An elevator mast stands beside a storage rack, and 760 mm above the floor this part keeps the two at a fixed distance while pallets are pushed across. It starts on the face of the mast, a 120 mm square tube, and runs level toward the rack; a short cross piece 80 mm wide meets its side, centred 770 mm from the mast's face, and leads to the rack's post, whose face is 186 mm to the side of the mast's centre line. The pallet drive pushes or pulls with up to 5.8 kN on each side of the elevator, and 40 pieces are needed a year.

The force doesn't run straight through: the rack's post is 186 mm off the mast's line. That turns 5.8 kN into 1.08 kN m of sideways bending, which outweighs the pull itself.

So the tie is a tube of 80 x 60 x 4 mm with its 80 mm side level. Bending gives about 49 MPa and the direct force about 6 MPa, so the joint stays stiff and the gap between elevator and rack hardly changes as a pallet crosses. A flat bar would do for the pull but would flex sideways.

The length is 820 mm. That carries the tube 10 mm past the far edge of the cross piece, enough for a weld on that side too. On the mast, 80 mm of width leaves 20 mm on each side, but only the first 4 mm is flat before the mast's corner rounds off, so the weld there is a 4 mm fillet.

It is S235, sawn square at both ends, with no holes.

The part in build123d (millimetres):

```python
"""Low tie, centred on the origin with its length along x; the mast's face is at x = -410."""

from collections import namedtuple
from build123d import *

Stock = namedtuple("Stock", "kind w h wall", defaults=(0, 0))
TOWER_X = -5990
TOWER_W = 1820
TIE = Stock("box", 80, 60, 4)
MAST_X = -7650
MAST = Stock("box", 120, 120, 8)
LOW_TIE_X = (MAST_X + MAST.w / 2, TOWER_X - TOWER_W / 2 + 130)


def span(ends):
    return ends[1] - ends[0]


def section(stock):
    """The section of a stock bar, across x. An angle has its heel on the axis."""
    with BuildSketch(Plane.YZ) as sketch:
        if stock.kind == "box":
            RectangleRounded(stock.w, stock.h, 2 * stock.wall)
            RectangleRounded(stock.w - 2 * stock.wall, stock.h - 2 * stock.wall, stock.wall, mode=Mode.SUBTRACT)
        elif stock.kind == "rect":
            Rectangle(stock.w, stock.h)
        elif stock.kind == "angle":
            Rectangle(stock.w, stock.wall, align=Align.MIN)
            Rectangle(stock.wall, stock.h, align=Align.MIN)
        else:
            Circle(stock.w / 2)
            if stock.wall:
                Circle(stock.w / 2 - stock.wall, mode=Mode.SUBTRACT)
    return sketch.sketch


with BuildPart() as part:
    extrude(section(TIE), amount=span(LOW_TIE_X) / 2, both=True)

result = part.part
```
